This beam is the front part of the left side of a robot's floor track. Measure y from its front end, z from its underside, x from the rail's centreline, positive inwards.

- Next beam: butts at y = 3,870. Splice on the outer side (x = −40), z = 85: M12 at 30 and 100 mm before the joint, 12 mm dowel at 65.
- Feet: y = 140, 790, 1,230, 2,440, 3,650; M12 at ±50 mm, outer side, z = 85.
- Levelling bracket: M12 at y = 1,355 and 1,425, same line.
- Rail: 45 wide, seat at z = 160, M12 every 105 from y = 52.5.
- Rack: 28.3 square, back at x = 40, top at z = 160. Lengths of 942.5 start at y = 870; at x = 50, four M8 evenly pitched and 8 mm dowels 60 from each end.
- Zero pin: 8 mm, from above, x = −31, y = 2,100.

Two blocks run 750 apart; the more heavily loaded one presses with 4.3 kN at rest. Rack thrust peaks at 5 kN. Yearly need: 150.

The section is constant over 3,870 mm and carries a rail, a rack and side screws, so I extrude it in 6063-T6 and let the die form all the seats. Only the rail seat, the rack seat and the underside are ground.

The box is 80 × 160 mm with 10 mm walls. The top is 20 mm thick, and so is the outer wall where a rib backs it at z = 85, because M12 threads in aluminium need that depth. A 4 mm shoulder locates the rail sideways. A ledge 20 mm wide and 16 mm thick carries the rack, whose back lies against the beam's side. Relief grooves keep both corners clear.

Over the longest gap, 1,210 mm, the loaded block bends the beam 4,300 × 1,210³ / (48 × 69,000 × 16.6 million) = 0.14 mm. Threads are made in a jig, the dowel holes for rack and splice are reamed through both pieces once these are set, and the sawn ends are broken by 0.3 mm.

The model, in FreeCAD:

```python
"""Front left beam. Here y counts from the track's zero, 2,100 mm behind the beam's front end: take 2,100 from the brief's y. x and z are as in the brief."""

import math

import FreeCAD as App
import Part
from FreeCAD import Vector


def both(half, middle=0):
    return middle - half, middle + half


JIG_POINT = 118  # blind holes made on the drill press
EDGE_BREAK = 0.3
TRACK_MODULE = 3
TRACK_Y = (-2100, 4620)
TRACK_L = TRACK_Y[1] - TRACK_Y[0]
SPANS = {"Front": (TRACK_Y[0], 1770), "Rear": (1770, TRACK_Y[1])}  # the bed's two lengths
FEET_Y = (-1960, -1310, -870, 340, 1550, 1990, 3200, 4410)
RAIL_X = 210
RAIL_W = 45
RAIL_PITCH = 105
BEAM_W, BEAM_H, BEAM_WALL, BEAM_TOP, BEAM_CORNER = 80, 160, 10, 20, 0.5  # the die chamfers the long edges
SHOULDER_H = 4
RELIEF = 1
RACK_BAR = 28.3
RACK_TEETH = 100
RACK_COUNT = 6
RACK_FROM = -1230
RACK_PITCH = math.pi * TRACK_MODULE
RACK_L = RACK_TEETH * RACK_PITCH
LEDGE_Z, LEDGE_W, LEDGE_T = BEAM_H - RACK_BAR, 20, 16
STAY_SCREW_Z = 85
SPLICE_Y = SPANS["Rear"][0]
ZERO_PIN = (-241, 0)  # at the track's zero an 8 mm pin drops through the carriage into the left beam
STAY_SCREWS = both(50)
RACK_HOLES = [RACK_L * (k + 0.5) / 4 for k in range(4)]
RACK_DOWELS = (60, RACK_L - 60)  # they keep the pitch across the joints
RAIL_SCREWS_Y = [RAIL_PITCH * (k + 0.5) for k in range(TRACK_L // RAIL_PITCH)]
SPLICE_SCREWS = (-100, -30, 30, 100)
SPLICE_DOWELS = both(65)
BRACKET_Y = -710
BRACKET_SCREWS = both(35)
OVERRUN = 1  # through cutters stand out this far at each end


def within(span, ys):
    """The holes that fall in one length of the bed."""
    return [y for y in ys if span[0] < y < span[1]]


def beam_section():
    """The extrusion and its void: a thick top with a shoulder for the rail, a ledge for the rack, a rib for the stays."""
    w, inner, (rib_low, rib_high) = BEAM_W / 2, BEAM_W / 2 - BEAM_WALL, both(14, STAY_SCREW_Z)

    def relieved(x, z):
        return [(x + RELIEF, z), (x + RELIEF, z - RELIEF), (x - RELIEF, z - RELIEF), (x - RELIEF, z + RELIEF), (x, z + RELIEF)]

    c, ledge, under, top = BEAM_CORNER, w + LEDGE_W, LEDGE_Z - LEDGE_T, BEAM_H + SHOULDER_H
    rim = [(-w, c), (c - w, 0), (w - c, 0), (w, c), (w, under), (ledge - c, under), (ledge, under + c), (ledge, LEDGE_Z - c), (ledge - c, LEDGE_Z),
           *relieved(w, LEDGE_Z), (w, BEAM_H - c), (w - c, BEAM_H),
           *relieved(-RAIL_W / 2, BEAM_H), (-RAIL_W / 2, top - c), (-RAIL_W / 2 - c, top), (c - w, top), (-w, top - c)]
    void = [(-inner, BEAM_WALL), (inner, BEAM_WALL), (inner, BEAM_H - BEAM_TOP), (-inner, BEAM_H - BEAM_TOP),
            (-inner, rib_high + 10), (BEAM_TOP - w, rib_high), (BEAM_TOP - w, rib_low), (-inner, rib_low - 10)]
    return rim, void


def on_ledge(ys):
    """What lies under a set of holes of each rack, in the left beam."""
    return [RACK_FROM + k * RACK_L + y for k in range(RACK_COUNT) for y in ys]


def drilled_down(x, ys, z, d, depth):
    """Through holes from a face that looks up."""
    return [Part.makeCylinder(d / 2, depth + 2 * OVERRUN, Vector(x, y, z + OVERRUN), Vector(0, 0, -1)) for y in ys]


def drilled_in(ys):
    """Through holes from the outside into the rib."""
    return [Part.makeCylinder(6, BEAM_TOP + 2 * OVERRUN, Vector(-BEAM_W / 2 - OVERRUN, y, STAY_SCREW_Z), Vector(1, 0, 0)) for y in ys]


def zero_pin_hole():
    r, deep = 4, 14.5
    x, y, z = ZERO_PIN[0] + RAIL_X, ZERO_PIN[1], BEAM_H + SHOULDER_H
    down = Vector(0, 0, -1)
    bore = Part.makeCylinder(r, deep + OVERRUN, Vector(x, y, z + OVERRUN), down)
    point = Part.makeCone(r, 0, r / math.tan(math.radians(JIG_POINT / 2)), Vector(x, y, z - deep), down)
    return bore.fuse(point)


def beam_cuts(span):
    """Threads and dowel holes for the rail, the stays, the splice, and the rack."""
    rail = [TRACK_Y[0] + y for y in RAIL_SCREWS_Y]
    stays = [foot + y for foot in FEET_Y for y in STAY_SCREWS]
    splice = [SPLICE_Y + y for y in (*SPLICE_SCREWS, *SPLICE_DOWELS)]
    bracket = [BRACKET_Y + y for y in BRACKET_SCREWS]
    rack = on_ledge(RACK_HOLES) + on_ledge(RACK_DOWELS)
    return [*drilled_down(0, within(span, rail), BEAM_H, 12, BEAM_TOP),
            *drilled_in(within(span, stays + splice + bracket)),
            *drilled_down(BEAM_W / 2 + LEDGE_W / 2, within(span, rack), LEDGE_Z, 8, LEDGE_T),
            zero_pin_hole()]


def extruded(corners, span):
    points = [Vector(x, span[0], z) for x, z in corners]
    face = Part.Face(Part.makePolygon(points + points[:1]))
    return face.extrude(Vector(0, span[1] - span[0], 0))


span = SPANS["Front"]

rim, void = beam_section()
beam = extruded(rim, span).cut(extruded(void, span))
ends = [e for e in beam.Edges if min(abs(e.CenterOfMass.y - y) for y in span) < 0.01]
beam = beam.makeChamfer(EDGE_BREAK, ends)
beam = beam.cut(beam_cuts(span))

result = beam
Part.show(result)
```
